A robot vacuum backs onto its charging station, where two sprung contacts touch two metal pins at its tail. This part holds the pins apart and in place. Yearly need: 50,000.

Heights from the floor; depth outward from the inner face of the holder's seat (mm).
- Pins: 2.5 across, at heights 31 and 40.5. Their heads, 4.6 across, seat at depth 13; their tails run inward past depth 0 for soldering.
- Chassis: an upright slot 6.4 wide, open at the top, at the rear and to the inside, with its floor at 27. At the seat it widens to 12.4 over a depth of 1.9, up to height 35.
- Top shell, fitted later: a notch 6.7 wide with its roof at 44.1.
- Push from the station: up to 6 N. Supply: 15 V.
- No screws.

The holder insulates two pins and passes the station's push to the chassis. PC-ABS does both, and moulding puts the two bores at the right heights every time.

The body is 6 mm wide, 17 mm high and 13 mm deep. It slides down into the chassis slot and rests on the slot's floor at 27 mm. Its top, 44 mm high at the flange, falls with the draft to 43.9 mm at the top shell's notch. That is 0.2 mm under the notch's roof, so the shell locks it in.

A flange 12 mm wide and 1.5 mm thick fits the wide part of the slot. It takes the 6 N push and keeps the holder from being pulled out.

Each bore grips its pin at 2.48 mm over the outer 3 mm only, next to the head. Further in it opens to 2.8 mm and more, so the pin presses in without splitting the body. A blind hole between the bores evens out the wall.

The model, in build123d:

```python
"""Contact holder. It lies with z outward and y up; its flange slides into the chassis."""

from math import radians, tan
from build123d import *

DRAFT = 1.0
FINE_DRAFT = 0.6
CONTACT_LONG = 13
CONTACT_WIDE = 6
CONTACT_FOOT = 27
CONTACT_TOP = 44
CONTACT_ZS = (31, 40.5)
UP = (Align.CENTER, Align.CENTER, Align.MIN)


def lean(high, draft=DRAFT):
    return abs(high) * tan(radians(draft))


def posts(points, d, root, tip, mode=Mode.ADD, draft=FINE_DRAFT):
    """Round drafted bosses or pockets, d across at the tip."""
    radii = (d / 2 + lean(tip - root, draft), d / 2)
    with Locations(*[(x, y, min(root, tip)) for x, y in points]):
        Cone(*(radii if tip > root else radii[::-1]), abs(tip - root), align=UP, mode=mode)


def holes(points, d, z0, z1):
    with Locations(*[(x, y, min(z0, z1)) for x, y in points]):
        Cylinder(d / 2, abs(z1 - z0), align=UP, mode=Mode.SUBTRACT)


CONTACT_D = 2.5
CONTACT_GRIP = 3

high, middle = CONTACT_TOP - CONTACT_FOOT, (CONTACT_TOP + CONTACT_FOOT) / 2
with BuildPart() as holder:
    with BuildSketch():
        with Locations((0, middle)):
            RectangleRounded(CONTACT_WIDE, high, 1)
    extrude(amount=CONTACT_LONG, taper=FINE_DRAFT)
    with BuildSketch():
        with Locations((0, CONTACT_FOOT + 5)):
            Rectangle(CONTACT_WIDE + 6, 10)
    extrude(amount=1.5)
    holes([(0, z) for z in CONTACT_ZS], CONTACT_D - 0.02, 0, CONTACT_LONG)
    posts([(0, z) for z in CONTACT_ZS], CONTACT_D + 0.3, 0, CONTACT_LONG - CONTACT_GRIP, Mode.SUBTRACT)
    posts([(0, sum(CONTACT_ZS) / 2)], 3, 0, CONTACT_LONG - 1.8, Mode.SUBTRACT)

result = holder.part
```
